We need the left front corner post of a tall chest of drawers; it is also the leg. Heights are from the floor, depths from the case's front face.

The top rests on it at 1,155. Behind it stands a 15 mm side panel, flush with the post's inner face. The panel has a tongue 8 thick and 8 long, set 7 back from that face, from 125 up. A front rail 24 thick and 42 high butts on the inner face with its underside at 105. Its bolt (5 mm hole, 11 mm of thread) sits at 133 high, 16.5 deep; its 8 mm dowel, 11 mm in, at 115 high, 12 deep. A bracket below takes two 3.5 x 16 screws at 93 high, 8.5 and 23.5 deep, and reaches down to 86. A nailed glide, 14 across and 2 high, goes under the foot.

Loads: 410 N down when the chest is about to tip, and 55 N sideways at the foot when it is dragged. White, traditional look; 20,000 a year.

The post is long and slender and takes screws and bolts in its side, so I make it of pine with the grain lengthwise: sawn, routed, drilled and painted white. It is 32 mm square and 1,153 long, which leaves 2 mm for the glide. Dragging bends it most just under the rail: 55 N x 105 mm on a 32 mm square is about 1 N/mm2.

The panel's tongue gets a groove 8.3 wide and 8.3 deep. It runs out at the top but stops at about 116 mm, with the cutter's round end, so the leg below stays whole.

To lighten the leg's look, the inner face tapers from 68 mm up down to a foot 20 mm thick. The taper starts below the bracket, which needs a flat seat, and the foot still leaves 3 mm to the left and right of the glide. Bolt and dowel holes are 12 deep and the bracket's pilots 2.4 x 16, all drilled from the inner face. The long edges have a 1 mm radius for the hand.

The part in CadQuery (millimetres):

```python
"""Left front post. Lies along x, the height above the floor, with its inner face up.

y runs forward from the post's middle: the case's front face is at y = 16.
"""

import cadquery as cq

HEIGHT = 1180
TOP_T = 25
POST, FOOT, TAPER_Z = 32, 20, 68  # the leg's inner face slopes from TAPER_Z down to FOOT
SKIRT_Z, RAIL_H = 105, 42  # floor to the lower rails; the front rail's height
RAIL_T = 24
EASE = 1  # radius on the long edges that a hand meets
BOARD = 15  # side panels and drawer walls
TONGUE, TONGUE_T, TONGUE_Z, TONGUE_R, TONGUE_PLAY = 8, 8, 125, 5, 0.3  # side panel into post
BACK_BOARDS = 3
BACK_T = 22
BACK_CAM = 125  # from a board's centre line
GLIDE_H = 2
CASE_H = HEIGHT - TOP_T
LOW_RAIL_Z = SKIRT_Z + RAIL_H / 2
PANEL_H = CASE_H - SKIRT_Z
BACK_PITCH = PANEL_H / BACK_BOARDS
BACK_ZS = [SKIRT_Z + (k + 0.5) * BACK_PITCH for k in range(BACK_BOARDS)]
CAM_AXIS = 7.5
BOLT_HOLE = 5
FACE_DEPTH = 12
DOWEL_D = 8
RAIL_CAM, RAIL_DOWEL = 7, -11  # from the rail's centre line
SMALL_PILOT, PAN_DEPTH = 2.4, 16  # for 3.5 mm screws
LEAF_HOLES = [(-7.5, 12), (7.5, 12)]  # across, below the rail
BOTH = (-1, 1)  # left and right, or front and rear


def post_holes(hand, end):
    """Places, diameter and depth of the holes in a post's inner face."""
    if end < 0:
        thickness, bolts, dowels = RAIL_T, [LOW_RAIL_Z + RAIL_CAM], [LOW_RAIL_Z + RAIL_DOWEL]
    else:
        thickness, bolts, dowels = BACK_T, [z + t * BACK_CAM for z in BACK_ZS for t in BOTH], BACK_ZS
    bolt, dowel = (hand * end * (POST / 2 - thickness + under) for under in (CAM_AXIS, thickness / 2))
    holes = [([(z, bolt) for z in bolts], BOLT_HOLE, FACE_DEPTH), ([(z, dowel) for z in dowels], DOWEL_D, FACE_DEPTH)]
    if end < 0:
        holes.append(([(SKIRT_Z - down, y) for y, down in LEAF_HOLES], SMALL_PILOT, PAN_DEPTH))
    return holes


hand = -1
end = -1

post = (
    cq.Workplane("YZ")
    .workplane(offset=GLIDE_H)
    .center(0, -POST / 2)
    .rect(POST, POST)
    .extrude(CASE_H - GLIDE_H)
    .edges("|X")
    .fillet(EASE)
)

taper = (
    cq.Workplane("XZ")
    .polyline([(GLIDE_H, 0), (GLIDE_H, FOOT - POST), (TAPER_Z, 0)])
    .close()
    .extrude(POST, both=True)
)
post = post.cut(taper)

# stopped groove for the side panel
z = TONGUE_T / 2 - BOARD
start = TONGUE_Z - TONGUE_R
width = TONGUE_T + TONGUE_PLAY
groove = (
    cq.Workplane("XZ")
    .workplane(offset=hand * end * POST / 2)
    .center((start + CASE_H) / 2, z)
    .slot2D(CASE_H - start + width, width)
    .extrude(TONGUE + TONGUE_PLAY, both=True)
)
post = post.cut(groove)

for places, d, depth in post_holes(hand, end):
    post = post.copyWorkplane(cq.Workplane("XY")).pushPoints(places).hole(d, depth)

result = post
```
